The key of a car's ignition lock turns this part, which carries the code and drives a shaft behind it with up to 2 N m. It runs in a 13 mm bore, 26.1 mm long, that begins at the floor of a 21.6 mm recess; measured from that floor, a trim plate with a 19.4 mm hole lies 2.2 mm in front, and the shaft's tongue, 3.6 mm thick within a 9 mm circle, comes forward to 25.1 mm behind. The key is 7.2 x 2.4 mm with a groove, 0.4 mm deep and of 1.59 mm radius, along each flat and stops on 10.2 mm wide shoulders 1.4 mm in front of the floor; seven wafers, 5.4 x 1 mm, follow from 7.6 mm behind it at 2.1 mm pitch, each with a 2 mm spring 3.85 mm off centre, and a feeler 5.9 mm long and 5 mm wide, starting 0.1 mm behind it, moves square to the key's flat. The tongue's flats are parallel to the key's, 1.3 mm from the axis on the feeler's side and 2.3 mm on the other. A 1 mm thick circlip for an 11 mm groove sits behind the bore; 50,000 a year, greased, nothing beyond 28.9 mm.

With this many slots and pockets, machining is out of the question at 50,000 a year. The plug is die cast in ZnAl4Cu1 and nickel-plated.

The die halves open along the wafers' direction and form their slots and the circlip's groove. Slides form the face, keyway, tongue socket and feeler passage.

The body is 12.8 mm across, with 0.2 mm of play. A 21.2 mm flange in front and the circlip behind hold it endways.

Wafer slots are 5.6 x 1.2 mm. The spring pockets alternate from side to side, so neighbouring springs don't crowd each other in the 2.1 mm pitch.

The keyway is tightest near its middle, 7.4 x 2.6 mm, and widens both ways so that cores can draw from each end. Ribs in it fit the key's grooves. One starts in a cone, so the key is guided onto it; the other starts square behind the feeler passage, where the key is centred already. An 11 mm wide mouth takes the key's shoulders, and a shallow cone in the face leads the point in.

The part in FreeCAD (millimetres):

```python
"""Plug. y runs along its axis toward the shaft, and the recess's floor lies at y = -39.4.
The wafers slide along z; the feeler lies on the -x side."""

from math import radians, tan

import FreeCAD as App
import Part
from FreeCAD import Vector

DRAFT, FINE_DRAFT = 1, 0.5
PLAY, FIT = 0.2, 0.15  # across a small running fit, and on each side between two castings
FACE_Y = -42
POCKET_FRONT = -10.5
CAP_T = 0.4
PLUG_FACE, PLUG_FACE_R, MOUTH_W, DIMPLE_D = -42.3, 9.5, 11, 7.5
PLUG_R = 6.4
PLUG_END = -10.8
FLANGE_R = 10.6
FLANGE_Y = -39.6
SLEEVE_END = -13.3
CLIP_D = 11
CLIP_T = 1
CLIP_Y = SLEEVE_END + 0.1
WAFER_T = 1
WAFER_W = 5.4
WAFER_PITCH = 2.1
WAFER_YS = [-31.8 + WAFER_PITCH * k for k in range(7)]
WAFER_SPRING_X, WAFER_SPRING_Z, WARD_NOSE = 3.85, -3.2, (-38.5, -35)
WAFER_SPRING_D = 2
KEYWAY_WAIST = WAFER_YS[1] + WAFER_PITCH / 2
KEY_T = 2.4
KEY_W = 7.2
SHOULDER_Y = -40.8
FLUTE_R = 1.587
FLUTE_DEPTH = 0.4
FEELER_YS = (-39.3, -33.4)
FEELER_W = 5
CAM_FLAT = 1.5
STEM_R = 4.6
TONGUE_X, TONGUE_END = 2.3, -14.3
TAN = tan(radians(DRAFT))


def across(y):
    """A plane square to the plug's axis; its x is the program's z."""
    return App.Placement(Vector(0, y, 0), App.Rotation(Vector(0, 0, 1), Vector(1, 0, 0), Vector(0, 1, 0)))


def turned(profile, x=0):
    """A revolve of (radius, y) about a line parallel to the plug's axis."""
    points = [Vector(x + r, y, 0) for r, y in profile]
    face = Part.Face(Part.makePolygon(points + points[:1]))
    return face.revolve(Vector(x, 0, 0), Vector(0, 1, 0), 360)


def drafted(plane, x0, x1, y0, y1, depth, draft=FINE_DRAFT):
    """A rectangular block that widens with its distance from the plane."""
    grow = abs(depth) * tan(radians(draft))
    wires = []
    for z, g in ((0, 0), (depth, grow)):
        corners = [(x0 - g, y0 - g), (x1 + g, y0 - g), (x1 + g, y1 + g), (x0 - g, y1 + g)]
        points = [plane.multVec(Vector(x, y, z)) for x, y in corners]
        wires.append(Part.makePolygon(points + points[:1]))
    return Part.makeLoft(wires, True, True)


def keyway():
    """It widens from its waist toward both ends. The wards for the key's flutes begin in cones, where the key is centred already; the feeler's passage later cuts away the cone on its side."""
    (point, full), ward = WARD_NOSE, FLUTE_R - PLAY / 2
    w, t = KEY_W + PLAY, KEY_T + PLAY
    waist = across(KEYWAY_WAIST)
    core = drafted(waist, -w / 2, w / 2, -t / 2, t / 2, 18).fuse(
        drafted(waist, -w / 2, w / 2, -t / 2, t / 2, -18)
    )
    radii = [(ward - abs(y - KEYWAY_WAIST) * TAN / 2, y) for y in (full, KEYWAY_WAIST, POCKET_FRONT + 1)]
    for side in (1, -1):
        core = core.cut(
            turned(
                [(0, point), (ward - 0.6, point), *radii, (0, POCKET_FRONT + 1)],
                side * (KEY_T / 2 - FLUTE_DEPTH + FLUTE_R),
            )
        )
    return core


end, flange = PLUG_END, FACE_Y + CAP_T + 0.1
slot_w, slot_t = WAFER_W + PLAY, WAFER_T + PLAY
groove = [(PLUG_R, CLIP_Y), (CLIP_D / 2, CLIP_Y), (CLIP_D / 2, CLIP_Y + CLIP_T + 0.1), (PLUG_R, CLIP_Y + CLIP_T + 0.1)]  # for the circlip
plug = turned([(0, PLUG_FACE), (PLUG_FACE_R - 0.3, PLUG_FACE), (PLUG_FACE_R, PLUG_FACE + 0.3), (PLUG_FACE_R, flange), (FLANGE_R, flange),
               (FLANGE_R, FLANGE_Y - PLAY), (PLUG_R, FLANGE_Y), *groove, (PLUG_R, end - 0.4), (PLUG_R - 0.4, end), (0, end)])
plug = plug.cut(keyway())
mouth_t = KEY_T + 0.5
plug = plug.cut(
    Part.makeBox(mouth_t, SHOULDER_Y - PLUG_FACE, MOUTH_W, Vector(-mouth_t / 2, PLUG_FACE, -MOUTH_W / 2))
)
plug = plug.cut(turned([(0, PLUG_FACE), (DIMPLE_D / 2, PLUG_FACE), (0, PLUG_FACE + 2.2)]))

# socket for the camshaft's tongue
socket_depth = end - (TONGUE_END - 2 * FIT)
socket_r = STEM_R + 0.1
socket = drafted(across(end), -10, 10, -CAM_FLAT - 0.1, TONGUE_X + PLAY, -socket_depth, -DRAFT).common(
    Part.makeCone(socket_r, socket_r - socket_depth * TAN, socket_depth, Vector(0, end, 0), Vector(0, -1, 0))
)
plug = plug.cut(socket)

for k, y in enumerate(WAFER_YS):  # wafer slots and spring pockets, from alternate sides
    s = (-1) ** k
    turn = App.Rotation(Vector(s, 0, 0), Vector(0, 1, 0), Vector(0, 0, s))
    side = App.Placement(Vector(0, y, 0), turn)
    for depth in (PLUG_R + 1, -PLUG_R - 1):
        plug = plug.cut(drafted(side, -slot_w / 2, slot_w / 2, -slot_t / 2, slot_t / 2, depth))
    floor = App.Placement(Vector(0, y, s * WAFER_SPRING_Z), turn)
    plug = plug.cut(
        drafted(floor, slot_w / 2 - 0.3, WAFER_SPRING_X, -slot_t / 2 - 0.1, slot_t / 2 + 0.1, 2 * PLUG_R)
    )
    pocket_r = (WAFER_SPRING_D + PLAY) / 2
    pocket = Part.makeCone(
        pocket_r,
        pocket_r + 2 * PLUG_R * tan(radians(FINE_DRAFT)),
        2 * PLUG_R,
        Vector(s * WAFER_SPRING_X, y, s * WAFER_SPRING_Z),
        Vector(0, 0, s),
    )
    plug = plug.cut(pocket)

# the feeler's passage
plug = plug.cut(
    drafted(
        App.Placement(Vector(0, 0, 0), App.Rotation(Vector(0, 1, 0), Vector(0, 0, 1), Vector(1, 0, 0))),
        FEELER_YS[0] - PLAY / 2,
        FEELER_YS[1] + PLAY / 2,
        -(FEELER_W + PLAY) / 2,
        (FEELER_W + PLAY) / 2,
        -PLUG_R - 1,
    )
)

result = plug.removeSplitter()
Part.show(result)
```
